Make the finger grip for a sprung battery lock on an underwater vehicle, 3,000 pieces a year. A crew member in wet gloves pulls it outward by up to 5 mm against less than 10 N, then turns it by 90 degrees to park it. Measured outward from the end face of the lock's 12 mm barrel, the moving stem has a shoulder at 0.5 mm, an M3 thread from 1.1 to 5.6 mm beyond that shoulder, and its tip at 6.5 mm. The knob must turn freely over the barrel and stay on in salt water.

The force is small, so the shape follows the fingers. Aluminium is light, turns fast and anodises against salt.

The head is 14 mm across, wider than the 12 mm barrel, and 4 mm thick. Below it a 9 mm neck opens into the head by a cone. Locked, the head's full width starts 3 mm above the barrel, so fingertips find an edge to pull on. A straight knurl on the rim gives hold for the quarter turn.

The M3 thread runs right through the 6.5 mm length, so tap and chips pass freely. The stem's 4.5 mm of thread is one and a half diameters. The knob is tightened against the stem's shoulder with thread locker, which leaves 0.5 mm between neck and barrel, so it never rubs there.

The part in build123d (millimetres):

```python
"""Lock knob. Z points outward along the stem; the barrel's end face lies at Z = 77, the stem's shoulder at Z = 77.5."""

from math import copysign, pi, sqrt
from build123d import *

def outline(points, plane=Plane.XY):
    """A face bounded by lines and arcs; a positive radius turns left."""
    edges = []
    for a, b in zip(points[-1:] + points, points):
        start, end = Vector(a[:2]), Vector(b[:2])
        chord = end - start
        if len(b) == 3:
            rise = copysign(abs(b[2]) - sqrt(max(b[2] ** 2 - chord.length ** 2 / 4, 0)), b[2])
            edges.append(Edge.make_three_point_arc(start, (start + end) / 2 + Vector(chord.Y, -chord.X).normalized() * rise, end))
        elif chord.length > 1e-6:
            edges.append(Edge.make_line(start, end))
    face = Face(Wire(edges))
    return plane * (face if face.normal_at().Z > 0 else -face)


def backward(points):
    """The same run of lines and arcs, from its other end."""
    return [(*p[:2], *(-r for r in after[2:])) for p, after in zip(points, points[1:] + [()])][::-1]


def section(outside, inside=None):
    """Half the section of a turned piece."""
    return outline(outside + backward(inside or [(0, outside[0][1]), (0, outside[-1][1])]), Plane.XZ)


KNURL_PITCH, KNURL_DEPTH = 1.2, 0.25
LOCK_KNOB = ([(4.5, 77.5), (4.5, 79), (7, 80), (7, 83.5), (6.5, 84)], [(1.5, 77.5), (1.5, 84)])
profile = LOCK_KNOB
corner = 2

(radius, low), (_, high) = profile[0][corner:corner + 2]
with BuildPart() as piece:
    revolve(section(*profile), Axis.Z)
    with BuildSketch(Plane.XY.offset(low - 0.5)), PolarLocations(radius, round(2 * pi * radius / KNURL_PITCH)):
        RegularPolygon(KNURL_DEPTH, 4)
    extrude(amount=high - low + 1, mode=Mode.SUBTRACT)

result = piece.part
```
